- Large gear of the first stage that turns a robot's turret, at 4:1. Heights are from the seat of the hub that carries it.
- Driven by a pinion of 28 teeth, module 2.5, 20°, 175 mm away. Its teeth run from 1 mm below the seat to 29 mm above, and are cut 0.15 mm thin.
- Hub: seat 176 mm across, pilot 130 mm standing 8 mm high, six M8 tapped holes on a 152 mm circle.
- A fixed 110 mm tube passes up through the middle.
- The gear room's roof is 33 mm above the seat.
- Load: 96 N m peak at the pinion, both ways, at up to 1,730 rpm, in grease.
- 200 a year.

Four times 28 gives 112 teeth, and 2.5 x (28 + 112) / 2 is the 175 mm centre distance. The peak puts 96 / 0.035 = 2,740 N on a tooth. With a 28 mm face the contact stress is about 190 x 2.5 x √(2,740 / (28 x 70) x 1.25) = 630 MPa. That is near the limit of tempered steel, so I hob the teeth in 16MnCr5 and case-harden them. The face lies within the pinion's, 1 mm short at each side, so small errors in height cost no contact.

A recess 244 mm across and 16 mm deep leaves a 12 mm web for the screws, whose 8 mm heads stay below the rim. About 15 mm of rim remains under the tooth roots. The 130 mm bore centres the wheel on the hub's pilot, and six 9 mm holes only clamp it. The teeth are 0.15 mm thin, like the pinion's, for running play.

CAD program (build123d, mm):

```python
"""Wheel."""

import math
from build123d import *

LEAD = 0.8  # lead-in of bores and shafts
CLEAR = {3: 3.4, 4: 4.5, 5: 5.5, 6: 6.6, 8: 9, 10: 11, 12: 13.5, 16: 17.5, 24: 26}
SINK = 2.24  # ISO 10642 head over thread diameter


def up(x=0, y=0, z=0):
    """A place on a face that looks up."""
    return Location((x, y, z))


def polar(r, angle):
    return r * math.cos(math.radians(angle)), r * math.sin(math.radians(angle))


def ring(at, count, circle, start=0):
    """Places evenly spaced on a pitch circle."""
    return [at * Pos(*polar(circle / 2, start + 360 * k / count)) for k in range(count)]


GEAR_MODULE = 2.5
WHEEL_TEETH = 112
BACKLASH = 0.15
WHEEL_WIDTH = 28
WHEEL_WEB = 12
WHEEL_PILOT = 130
WHEEL_SCREWS = (6, 152, 0)


def arcs(corners):
    """An anticlockwise outline as arcs (centre, signed radius, first and last outward angle); tangents join them."""
    hubs = [c[2] if len(c) > 3 else 0 for c in corners]
    normals = [math.atan2(b[1] - a[1], b[0] - a[0]) - math.acos((ra - rb) / math.dist(a[:2], b[:2]))
               for a, b, ra, rb in zip(corners, corners[1:] + corners[:1], hubs, hubs[1:] + hubs[:1])]
    found = []
    for corner, hub, first, last in zip(corners, hubs, normals[-1:] + normals, normals):
        turn = (last - first + math.pi) % math.tau - math.pi
        if hub:
            found.append((Vector(*corner[:2]), hub, first, first + (turn % math.tau if hub > 0 else -(-turn % math.tau))))
        else:
            r, middle = math.copysign(corner[2] if len(corner) > 2 else 0, turn), first + turn / 2
            found.append((Vector(*corner[:2]) - Vector(math.cos(middle), math.sin(middle)) * (r / math.cos(turn / 2)), r, first, first + turn))
    return found


def outline(corners, inset=0):
    """The face inside an outline. A corner that the inset would use up keeps a small radius."""
    runs = []
    for centre, r, first, last in arcs(corners):
        middle, left = (first + last) / 2, r - inset
        kept = math.copysign(max(left * math.copysign(1, r), 1), r) if r else 0
        centre += Vector(math.cos(middle), math.sin(middle)) * ((left - kept) / math.cos((last - first) / 2))
        runs.append([centre + Vector(math.cos(t), math.sin(t)) * kept for t in (first, middle, last)])
    edges = []
    for run, following in zip(runs, runs[1:] + runs[:1]):
        if (run[0] - run[2]).length > 1e-6:
            edges.append(Edge.make_three_point_arc(*run))
        edges.append(Edge.make_line(run[2], following[0]))
    return Face(Wire(edges))


def broken(points, size=LEAD):
    """A half section with a chamfer on each square outside corner."""
    out, points = [], [point[:2] for point in points]
    for before, here, after in zip(points[-1:] + points, points, points[1:] + points[:1]):
        a, b = Vector(*here) - Vector(*before), Vector(*after) - Vector(*here)
        if here[0] and a.normalized().cross(b.normalized()).Z > 0.99:
            c = min(size, a.length / 2.5, b.length / 2.5)
            out += [tuple(round(v, 4) for v in Vector(*here) + way.normalized() * c)[:2] for way in (-a, b)]
        else:
            out.append(here)
    return out


def section(points):
    """A half section (radius, height, corner radius if any), to be turned about z."""
    return Plane.XZ * outline(points)


def turned(points):
    return Solid.revolve(section(points), 360, Axis.Z)


class Drilled(BasePartObject):
    """A plain hole; with m, countersunk for that ISO 10642 screw."""

    def __init__(self, d, depth, m=0):
        mouth = [(d / 2, (d - SINK * m) / 2), (SINK * m / 2, 0)] if m else [(d / 2, 0)]
        super().__init__(turned([(0, -depth), (d / 2, -depth), *mouth, (0, 0)]), mode=Mode.SUBTRACT)


def stepped(start, *steps, bore=0):
    """A half section from steps (diameter, z of its upper end); bore is a diameter, or the inside's points from the top down."""
    points, z = [], start
    for d, end in steps:
        points += [(d / 2, z), (d / 2, end)]
        z = end
    return broken(points + (bore if isinstance(bore, list) else [(bore / 2, z), (bore / 2, start)]))


WHEEL = stepped(0, (GEAR_MODULE * (WHEEL_TEETH + 2), WHEEL_WIDTH), bore=[(122, WHEEL_WIDTH), (122, WHEEL_WEB), (WHEEL_PILOT / 2, WHEEL_WEB), (WHEEL_PILOT / 2, 0)])


def gaps(count):
    """What a hob takes from an involute spur gear, 20 degrees, with a tooth on +x."""
    pitch = GEAR_MODULE * count / 2
    base, root, tip = pitch * math.cos(math.radians(20)), pitch - 1.25 * GEAR_MODULE, pitch + GEAR_MODULE + 0.2
    involute = lambda r: math.tan(t := math.acos(min(base / r, 1))) - t
    half = lambda r: math.degrees((math.pi * GEAR_MODULE / 2 - BACKLASH) / (2 * pitch) + involute(pitch) - involute(r))
    radii = [root, max(base, root + 0.4), pitch, tip]
    edges = []
    for k in range(count):
        at = 360 * k / count
        rise, fall = [Vector(polar(r, at - half(r))) for r in radii], [Vector(polar(r, at + half(r))) for r in radii[::-1]]
        edges += [Edge.make_line(*rise[:2]), Edge.make_three_point_arc(*rise[1:]), Edge.make_line(rise[-1], fall[0]), Edge.make_three_point_arc(*fall[:3]), Edge.make_line(*fall[2:]),
                  Edge.make_line(fall[-1], polar(root, at + 360 / count - half(root)))]
    return Face(Wire.make_circle(tip + 5), [Wire(edges)])


with BuildPart() as wheel:
    revolve(section(WHEEL), axis=Axis.Z)
    with Locations(*ring(up(z=WHEEL_WEB), *WHEEL_SCREWS)):
        Drilled(CLEAR[8], WHEEL_WEB)
    extrude(gaps(WHEEL_TEETH), WHEEL_WIDTH, dir=(0, 0, 1), mode=Mode.SUBTRACT)

result = wheel.part
```
